A skimmer's pump sends water and fine bubbles straight up, about 1,000 l/h of water and 650 l/h of air, and this piece joins its outlet stub to a discharge tube. Taking the stub's top end as datum, the ABS stub is 25 mm outside at 9 mm below it, slightly less at the top, with a bore of 20.3 mm; the acrylic tube above is also 25 mm outside, has a 21 mm bore and starts 2 mm above the datum on the same axis. The skimmer's wall leaves 28 mm of radius free, the joint stays under seawater for good and never has to come apart, and 1,000 are needed a year.

Since the joint is permanent, a plain cemented sleeve does it. It is turned from PVC rod, 20 mm long.

Each end has a seat of 25.4 mm, 9 mm deep, which leaves 0.2 mm a side for cement and holds the tube upright. Between the seats a 2 mm ledge stops both tubes. Its 21 mm hole matches the upper tube and is a little wider than the stub's bore, so no edge stands in the way of the rising bubbles.

The outside is 34 mm, with a 35 mm rim at the top, well within the 28 mm of radius. That makes the wall 4.3 mm, more than the flow asks for, and stiff enough to grip in a chuck while the seats are bored from both ends.

CAD program (CadQuery, mm):

```python
"""Outlet adapter. z = 0 is its lower end, 9 mm below the top end of the pump's stub."""

import cadquery as cq

THIN = 2
FIT = 0.4
PORT_D = 25
ADAPTER_D = 35
ADAPTER_H = 20
ADAPTER_SEAT = 9

r, seat, stop = ADAPTER_D / 2, (PORT_D + FIT) / 2, PORT_D / 2 - THIN

# Half the section of a round piece: (r, z) about Z
result = (
    cq.Workplane("XZ")
    .polyline([
        (seat, 0),
        (r - 0.5, 0),
        (r - 0.5, ADAPTER_H - 2.5),
        (r, ADAPTER_H - 1.5),
        (r, ADAPTER_H),
        (seat, ADAPTER_H),
        (seat, ADAPTER_H - ADAPTER_SEAT),
        (stop, ADAPTER_H - ADAPTER_SEAT),
        (stop, ADAPTER_SEAT),
        (seat, ADAPTER_SEAT),
    ])
    .close()
    .revolve(360, (0, 0, 0), (0, 1, 0))
)
```
